A welding positioner's head tilts on two pivot pins. This part holds the right-hand pin in its upright, a 4 mm structural steel plate with a 67 mm hole on the tilt axis.

- Locate in that hole and become one with the plate.
- Take a pin with a 35.9 mm shank, put in from outside and removable.
- Give the pin's 64 mm flange a flat seat level with the plate's outer face, and hold it by three M6 screws on a 52 mm circle.
- Carry about 5.0 kN across the pin, centred 15 mm inboard of the plate's inner face. It arises with the table vertical, when a clamp 67 mm from the axis holds 300 N m (4.5 kN) slightly outboard of the pin.
- The swinging head passes 6 mm inboard of the plate's inner face.
- Make 1,000 a year.

A 4 mm plate is too thin to thread well for M6 or to steady a pin, so the boss thickens it locally to 9 mm. It is turned from S235 bar, which welds readily to the upright.

A 66.7 mm spigot, 4 mm long, centres the boss in the 67 mm hole and ends level with the outer face. After its 0.5 mm chamfer it still offers a 65.7 mm flat, so the whole 64 mm flange sits on turned steel and not across the joint.

Behind the plate the body is 72 mm across, which gives a 2.5 mm shoulder round the hole. It is 5 mm thick and leaves 1 mm to the moving head.

The 36 mm bore runs through all 9 mm, so the mean pressure under the pin is 5,000 / (36 × 9) = 15.4 MPa. The three M6 threads are cut after welding, when heat can no longer distort them.

The model, in CadQuery:

```python
"""Right boss."""

import cadquery as cq

SIDE_T = 4
BOSS_D = 72
BOSS_SPIGOT = 67
BOSS_RIGHT = 5
PIN_D = 36
PIN_CIRCLE = 52

height = BOSS_RIGHT

result = (
    cq.Workplane("XY")
    .circle(BOSS_D / 2)
    .extrude(-height)
    .faces(">Z")
    .workplane()
    .circle(BOSS_SPIGOT / 2 - 0.15)
    .extrude(SIDE_T)
    .faces(">Z")
    .workplane()
    .hole(PIN_D)
    .faces(">Z")
    .edges()
    .chamfer(0.5)
    .faces(">Z")
    .workplane(origin=(0, 0, SIDE_T))
    .polarArray(PIN_CIRCLE / 2, 90, 360, 3)
    .hole(6)
)
```
